A delivery robot's column needs a rear shell, seen by guests and wiped daily, that meets the front shell on an upright plane along an outline 236 mm wide with half-round ends, from 240 to 997 mm above the floor; screws at x ±28 and heights 400, 690 and 845 pull the front shell on from behind. Two uprights stand inside at x 45 to 65 on each side, their rear faces 47 mm behind that plane with M5 slots at x ±55, and tray arms reach them at x 45 to 68, heights 504 to 561 and 743 to 800. The trays begin 50.4 mm behind the plane, the shell ends in a fine gap against the round body below, whose top is at 337, and a leaning neck 115 wide leaves at the top; 1,200 a year.

The uprights settle the depth: with a 3 mm wall and a flat back 50 mm behind the seam, the shell's inside lies directly on their rear faces. Four M5 screws at heights 410 and 650 clamp it there. It is moulded in ABS and drawn rearward. The sides lean in by 27 degrees, far more than the mould needs, and run into the back over a 20 mm radius.

Six wells, 9 mm in the bore, take the screws for the front shell, so that shell shows none. At x ±28 the wells stay more than 9 mm clear of the uprights.

Round the rim runs a tongue 1.1 thick and 2 high, from height 330 to 975, which keeps the two shells flush. Four windows of 25 × 59 pass the tray arms' ends with about 1 mm all round. The lower end is cut to the body's shape and the upper end to the neck's, each with a 0.4 mm gap. Beside the neck, whose sides close in by 2 degrees toward its front, that gap opens to 1.3 mm at the seam.

At the seam the shell's two lower tips follow the body down to height 260, where they thin to an edge that the front shell's rim backs. A level cut at 266 would make them blunt, but it would take off their last 6 mm and leave an opening of up to 4.4 mm at each.

Just above the tips the fine gap also depends on the apron, the body's front piece. Its notch for the uprights reaches x ±76 and begins at height 268, where the shell's flanks stand at only ±72. Up to 274 that leaves a gap of up to 3 mm on each side, which this shell can't close. The apron's designer is asked to begin the notch at 275.

The model, in FreeCAD:

```python
"""Column back. z = 0 is the floor, the robot's front is toward -y, and the plane where the two shells meet lies at y = -222."""

import FreeCAD as App
import Part
from FreeCAD import Vector
import math

WALL = 3  # large mouldings
THIN = 2.5  # head, neck and small mouldings
SEAM = 0.4  # gap between two shells
LIP_H = 2
DRAFT = 1
CLEAR = {3: 3.4, 4: 4.5, 5: 5.5, 6: 6.6}  # clearance holes
WELL_D, WELL_WALL = 9, 2  # screw wells, at their floor
DRUM_Z, DRUM_R = 239, 236.5
CREASE_Z, CREASE_R, CREASE_BLEND = 301, 234.5, 30
DRUM_TOP, DRUM_TOP_R, DRUM_EDGE = 337, 226, 7
SCOOP_Y, SCOOP_Z, SCOOP_LEAN = 130, 243, 27  # the cone that leans back beside the column: its axis, foot and slope
COLUMN_Y, COLUMN_R = -222, 118  # the seam between its shells; half its width
COLUMN_ENDS = (358, 879)  # centres of the half-round ends
BACK_DEPTH, BACK_LEAN, BACK_EDGE = 50, 27, 20
BACK_Y = COLUMN_Y + BACK_DEPTH
COLUMN_LIP = (1.9, 3)
COLUMN_LIP_Z = (330, 975)
COLUMN_SCREWS = [(x, z) for x in (-28, 28) for z in (400, 690, 845)]
BACK_SCREW_Z = (410, 650)
TRAY_PITCH = 239
SHELF_Z = [DRUM_TOP + k * TRAY_PITCH for k in range(3)]  # the tops of the upper drum and of the two brackets
HEAD_AT, HEAD_TILT = Vector(0, -180, 1109), 32
HEAD = App.Placement(HEAD_AT, App.Rotation(Vector(1, 0, 0), 90 - HEAD_TILT))
HEAD_BACK = -60
NECK_HALF = 57.5
NECK_RIM = HEAD_BACK + THIN
CHIN = [(-200, -17), (-211.5, -42), (-213, NECK_RIM)]  # the neck's side outline at its lower end
UPRIGHT_X = 55
ARM_DEPTH = 72
ARM_EAR = 15

X, Y, Z = Vector(1, 0, 0), Vector(0, 1, 0), Vector(0, 0, 1)


def cos(degrees):
    return math.cos(math.radians(degrees))


def tan(degrees):
    return math.tan(math.radians(degrees))


def rounded_face(points, radii):
    """A flat face through the points. radii gives the radius of each rounded corner by its index; the first corner stays sharp."""
    edges, last = [], points[0]
    for i, p in enumerate(points):
        if i in radii:
            r = radii[i]
            u = (points[i - 1] - p).normalize()
            v = (points[(i + 1) % len(points)] - p).normalize()
            half = u.getAngle(v) / 2
            start, end = p + u * (r / math.tan(half)), p + v * (r / math.tan(half))
            middle = p + (u + v).normalize() * (r / math.sin(half) - r)
            edges.append(Part.LineSegment(last, start).toShape())
            edges.append(Part.Arc(start, middle, end).toShape())
            last = end
        elif i:
            edges.append(Part.LineSegment(last, p).toShape())
            last = p
    edges.append(Part.LineSegment(last, points[0]).toShape())
    return Part.Face(Part.Wire(edges))


def peg(d, length, foot):
    """A round boss or core pin that points to the robot's rear, d across at its foot, that widens by its draft."""
    return Part.makeCone(d / 2, d / 2 + length * tan(DRAFT), length, foot, Y)


def drum_body(inset=0):
    foot, top = DRUM_Z - 2 * abs(inset), DRUM_TOP - inset
    lean = (DRUM_R - CREASE_R) / (CREASE_Z - DRUM_Z)
    shoulder = (CREASE_R - DRUM_TOP_R) / (DRUM_TOP - CREASE_Z)

    def scoop(z):
        return DRUM_R + SCOOP_Y - (z - SCOOP_Z) * tan(SCOOP_LEAN) - inset / cos(SCOOP_LEAN)

    side = rounded_face([
        Vector(0, 0, foot),
        Vector(DRUM_R - inset + (DRUM_Z - foot) * lean, 0, foot),
        Vector(CREASE_R - inset, 0, CREASE_Z),
        Vector(DRUM_TOP_R - inset * (1 - shoulder), 0, top),
        Vector(0, 0, top),
    ], {2: CREASE_BLEND - inset, 3: DRUM_EDGE - inset})
    cone = rounded_face([
        Vector(0, SCOOP_Y, foot - 5),
        Vector(scoop(foot - 5), SCOOP_Y, foot - 5),
        Vector(scoop(top), SCOOP_Y, top),
        Vector(0, SCOOP_Y, top),
    ], {2: DRUM_EDGE - inset})
    drum = side.revolve(Vector(0, 0, 0), Z, 360)
    return drum.common(cone.revolve(Vector(0, SCOOP_Y, 0), Z, 360))


def back_section(inset, past):
    """Half of the column back's section: a leaning side and a flat back."""
    rim, deep = COLUMN_R - inset / cos(BACK_LEAN), BACK_DEPTH - inset
    return rounded_face([
        Vector(0, COLUMN_Y - past, 0),
        Vector(0, COLUMN_Y + deep, 0),
        Vector(rim - deep * tan(BACK_LEAN), COLUMN_Y + deep, 0),
        Vector(rim + past * tan(BACK_LEAN), COLUMN_Y - past, 0),
    ], {2: BACK_EDGE - inset})


def column_body(inset=0):
    """A half section run up the column, mirrored, and turned through half a circle at each end."""
    low, high = COLUMN_ENDS
    half = back_section(inset, 2 if inset else 0)
    side = half.translated(Z * low).extrude(Z * (high - low))
    ends = [half.translated(Z * z).revolve(Z * z, Y * way, 180) for z, way in ((low, 1), (high, -1))]
    return side.multiFuse([side.mirror(Vector(0, 0, 0), X), *ends]).removeSplitter()


def neck_way():
    """The room that the column's shells leave for the neck, in a frame that leans with it: y runs up the neck, z out of its front."""
    (y0, z0), (y1, z1), (y2, z2) = CHIN
    half = NECK_HALF + SEAM
    outline = [
        (0, HEAD_BACK - SEAM),
        (y2 - SEAM, HEAD_BACK - SEAM),
        (y1 - SEAM, z1),
        (y0 - SEAM, z0),
        (y0 + 2, 30),
        (0, 30),
        (0, HEAD_BACK - SEAM),
    ]
    side = Part.Face(Part.makePolygon([Vector(-half, y, z) for y, z in outline]))
    return side.extrude(X * (2 * half))


def slot(r):
    """A plate as thick as the lip is high, in front of the seam, with half-round ends of radius r."""
    low, high = COLUMN_ENDS
    y = COLUMN_Y
    wire = Part.Wire([
        Part.LineSegment(Vector(r, y, low), Vector(r, y, high)).toShape(),
        Part.Arc(Vector(r, y, high), Vector(0, y, high + r), Vector(-r, y, high)).toShape(),
        Part.LineSegment(Vector(-r, y, high), Vector(-r, y, low)).toShape(),
        Part.Arc(Vector(-r, y, low), Vector(0, y, low - r), Vector(r, y, low)).toShape(),
    ])
    return Part.Face(wire).extrude(Y * -LIP_H)


def column_lip():
    """The tongue along the back's rim"""
    z0, z1 = COLUMN_LIP_Z
    ring = slot(COLUMN_R - COLUMN_LIP[0]).cut(slot(COLUMN_R - COLUMN_LIP[1]))
    return ring.common(Part.makeBox(400, 300, z1 - z0, Vector(-200, -300, z0)))


def column_back_shell():
    shell = column_body().cut(column_body(WALL))
    walls, cuts = [], []
    for x, z in COLUMN_SCREWS:
        walls.append(peg(WELL_D + 2 * WELL_WALL, BACK_DEPTH - 1, Vector(x, COLUMN_Y, z)))
        cuts.append(peg(WELL_D, BACK_DEPTH - 1 + 20 - WALL, Vector(x, COLUMN_Y + WALL, z)))
        cuts.append(Part.makeCylinder(4 / 2, 11, Vector(x, COLUMN_Y - 1, z), Y))
    inside = BACK_Y - WALL - 1
    for s in (-1, 1):
        for z in BACK_SCREW_Z:
            cuts.append(Part.makeCylinder(CLEAR[5] / 2, WALL + 2, Vector(s * UPRIGHT_X, inside, z), Y))
        # windows for the tray brackets' ears
        width, height = 25, ARM_DEPTH - ARM_EAR + 2
        for z in SHELF_Z[1:]:
            corner = Vector(s * (UPRIGHT_X + 1.5) - width / 2, inside, z - (ARM_DEPTH + ARM_EAR) / 2 - height / 2)
            cuts.append(Part.makeBox(width, WALL + 2, height, corner))
    return shell.multiFuse([column_lip(), *walls]).removeSplitter().cut(cuts)


def drum_way():
    """The room that the column back leaves for the round body below it, which its lower tips follow down to z = 260."""
    return drum_body(-SEAM)


part = column_back_shell()
part = part.cut(drum_way())
part = part.cut(neck_way().transformed(HEAD.toMatrix()))

result = part.removeSplitter()
Part.show(result)
```
